The moving stem of a vacuum interrupter slides 18.3 mm and is sealed by a bellows that must never be twisted. We need a guide that centres the stem and keeps it from turning. Heights count from the end cap's outer face, positive into the interrupter.

- Stem: copper, 35.9 mm, with two opposite keyways 6 mm wide and 3 mm deep, longer than the guide needs.
- Cap: a 41 mm hole. Behind it lies the bellows, 42 mm inside.
- Mounting ring: 78 mm outside, 54 mm inside, from height 0 down to -10. It has three M4 threads on a 33 mm radius.
- Resin wall: 29.5 mm from the axis on one side, below the ring. The line through both keyways runs parallel to it, and one M4 lies directly opposite.

Fitting the pull rod puts 45 N m on the stem. In service it makes 10,000 strokes at up to 1.5 m/s, in dry air at -25 °C upward. We build 2,400 a year.

Bore, keys and flange come out of one mould, which pays at 2,400 a year. PA6 slides on copper without grease, and 30% glass gives the keys their strength.

A sleeve reaches 20 mm into the interrupter, through the cap's hole. Its bore is 36.1 mm at the inner end and widens outward, so that the core draws. Outside it tapers from 41 mm to 40.2 mm, which clears cap and bellows.

Two keys run the full 33 mm, up to 5.8 mm wide, and stand 2.6 mm deep in the keyways at the inner end, 2.3 mm at the flange. The 45 N m puts 1,350 N on each, at a radius of 16.7 mm. Spread over 33 x 2.4 mm that is 17 MPa. It spreads only if the flanks are nearly parallel, so they have 0.1 degrees of draft, where the keys' faces toward the axis have 0.55. On the flanks, 0.55 degrees would take off 0.32 mm a side toward the flange, and the keyways would bear on the keys' inner ends. If a third of the length touched, 11 x 2.5 mm would carry 49 MPa on average and about twice that at the tip, which would use up the 100 MPa or so that this PA6 stands once it has taken up moisture. With 0.1 degrees 0.06 mm a side is left, which the sleeve takes up as it twists: 45 N m spread along its 30 mm, with a shear modulus of 2 GPa and a polar moment of 95,000 mm4, turns the inner end by 0.0036 rad, or 0.06 mm at the keys. The keys then hold the stem with about 17 MPa while the rod is tightened. The core's grooves are polished lengthwise, so that the keys leave them at so little draft.

The flange is 3 mm thick and 78 mm across, like the ring, with three 4.5 mm holes. One side is cut flat at 28 mm to clear the resin wall.

The model, in CadQuery:

```python
"""Stem guide. Centred in the end cap, whose face is z = 0. Its two keys run in the stem's keyways, and hold the stem with 17 MPa while the rod is tightened to 45 N m."""

from math import radians, tan
import cadquery as cq

LEDGE_Y = 30
STEM_D = 36
NECK_D = 41
KEY_W = 6
KEY_DEPTH = 3
RING_D, RING_BORE, RING_T, GUIDE_T, GUIDE_REACH = 78, 54, 10, 3, 20

bore, neck, low, key = STEM_D / 2 + 0.05, NECK_D / 2 - 0.1, -RING_T - GUIDE_T, KEY_W / 2 - 0.1

# Flange and neck, with a rounded corner between them
body = (
    cq.Workplane("XZ")
    .polyline([
        (bore + 0.3, low),
        (RING_D / 2, low),
        (RING_D / 2, -RING_T),
        (neck + 0.1, -RING_T),
        (neck - 0.3, GUIDE_REACH),
        (bore, GUIDE_REACH),
    ])
    .close()
    .revolve(360, (0, 0), (0, 1))
)
body = (
    body.edges("%CIRCLE")
    .filter(lambda e: abs(e.radius() - (neck + 0.1)) < 1e-3)
    .fillet(1)
)

# Keys, narrowing downwards by 0.55 degrees a side, but on the flanks by only 0.1, so that the keyways bear on their whole length
key_in, key_out = bore - KEY_DEPTH + 0.3, bore + 1.5
draft, flank_draft = ((GUIDE_REACH - low) * tan(radians(angle)) for angle in (0.55, 0.1))
for hand in (-1, 1):
    body = body.union(
        cq.Workplane("XY", origin=(hand * (key_in + key_out) / 2, 0, GUIDE_REACH))
        .rect(key_out - key_in, 2 * key)
        .workplane(offset=low - GUIDE_REACH)
        .rect(key_out - key_in - 2 * draft, 2 * (key - flank_draft))
        .loft(ruled=True)
    )

# Flat on the flange, clear of the resin wall
body = body.cut(
    cq.Workplane("XY", origin=(0, LEDGE_Y - 2, low))
    .box(2 * RING_D, RING_D, GUIDE_T, centered=(True, False, False))
)

# Screw holes
result = (
    body.copyWorkplane(cq.Workplane("XY"))
    .polarArray((RING_D + RING_BORE) / 4, 30, 360, 3)
    .circle(4.5 / 2)
    .cutThruAll()
)
```
